This cover hides the lever mechanism under a hand pump and keeps fingers and chips out of it. Datum: the cover's rim, on the pump's vertical axis, in mm.

The rim comes up against a ledge Ø62. Below the ledge a round collar, Ø59.8, reaches 7.5 down, with an M3 tapped hole 4 below the rim, on the left seen from the front. Fixed lugs reach 28 down within a radius of 29.6, which their rounded ends cut to 28.7 at 25 down and 23.3 at 28, and a moving nose reaches 31.3 down near the axis.

A 16 square bar passes out at the front. It turns about a cross axis 18 in front of the pump's axis and 19 below the rim, from 12° above horizontal to 48° below. Its 40 long stub is already in place when the cover goes on; the handle follows. The cover carries no working load but gets knocked. Depth is free to 60. Make 10,000 a year.

A round cover that slips over a collar is a natural deep drawing: 1 mm DC01, drawn in two steps, trimmed and chrome-plated. The inside is 60 mm across, 0.1 mm clear of the collar all round.

The side runs straight for about 25 mm, past most of the lugs, then tapers to a flat end about 27 mm across at 42 mm depth, 9.7 mm below the nose. Both bends have 3 mm inside radii, three thicknesses, for drawing.

The slot is punched from the side after drawing, so it keeps its shape. It is 18.5 mm wide, 1.25 mm clear on each side of the bar, and runs from 6 to 36 mm below the rim, which clears the bar at both ends of its swing. The rim stays a closed ring, so the cover is tilted over the stub and swung up. The price is a slot much longer than the bar is deep. Under a plain bar at rest it is open 18.5 mm wide and 15 mm down to its lower edge, so a finger goes in, and the bar comes down to 0.9 mm from that edge and can crush it. So the lever's designer is asked for a heel on the bar's underside, 16 mm wide and rounded to a radius of 16 mm about the cross axis. The slot's lower edge lies 17 mm below that axis, so the heel fills the slot to 1 mm from the edge through the whole swing, and the cover still goes on over it.

A gap as big opens above the bar while the handle is down and closes as it returns. The lever's fixed stop, just behind the slot's upper end, comes within 12 mm of the cross axis, so the heel asked for on top of the bar is smaller: 16 mm wide, with a radius of 11.5 mm, and carried to 2 mm behind the axis. It shuts off the mechanism, but a 12 mm fingertip still gets about 3 mm into the slot, and the returning bar can nip it against the upper edge. A rubber gaiter is no cure, as its slack would fold into the same closing gap and be cut. A 20 mm label on the straight side, beside the slot, warns of the nip but does not prevent it. Here the cover does not fully keep fingers out, and with the plain bar it does not keep them out at all. Before it is made, the bar must get both heels, and the lead engineer must choose: accept the nip with its warning, or have the stop and collar recast to make room for a larger upper heel.

The part in build123d (millimetres):

```python
"""Dome."""

from math import atan2, degrees, radians, tan
from build123d import *

DOME_Z = -2.5
DOME_D, DOME_T, DOME_SIDE, DOME_H, DOME_END_D, DOME_R = 62, 1, 26.5, 42, 30, 4
SLOT_W, SLOT_FROM, SLOT_TO, SLOT_R = 18.5, 6, 36, 1.2  # the lower heel asked for on the lever will turn 1 mm clear of the lower edge
DOME_SCREW_HOLE = 3.4
DOME_SCREW_AT = 4


def slope(angle):
    return tan(radians(angle))


DOME_FIXING = Pos(DOME_D / 2 - DOME_T, 0, DOME_Z - DOME_SCREW_AT) * Rot(0, 90, 0)


def dome_form(inset):
    """The dome's outside, or with inset = DOME_T its inside. The rim lies on z = 0."""
    side, end = DOME_D / 2, DOME_END_D / 2
    bend = degrees(atan2(side - end, DOME_H - DOME_SIDE))
    with BuildPart() as form:
        with BuildSketch(Plane.XZ) as section:
            Polygon((0, 0), (0, inset - DOME_H), (end - inset * slope(45 - bend / 2), inset - DOME_H),
                    (side - inset, inset * slope(bend / 2) - DOME_SIDE), (side - inset, 0), align=None)
            fillet([v for v in section.vertices() if v.X > 1 and v.Y < -1], DOME_R - inset)
        revolve(axis=Axis.Z)
    return form.part


with BuildPart() as dome:
    add(dome_form(0))
    add(dome_form(DOME_T), mode=Mode.SUBTRACT)
    with BuildSketch(Plane.XZ):
        with Locations((0, -(SLOT_FROM + SLOT_TO) / 2)):
            RectangleRounded(SLOT_W, SLOT_TO - SLOT_FROM, SLOT_R)
    extrude(amount=-DOME_D, mode=Mode.SUBTRACT)
    with Locations(Pos(0, 0, -DOME_Z) * DOME_FIXING):
        Hole(DOME_SCREW_HOLE / 2, 2 * DOME_T)

result = dome.part
```
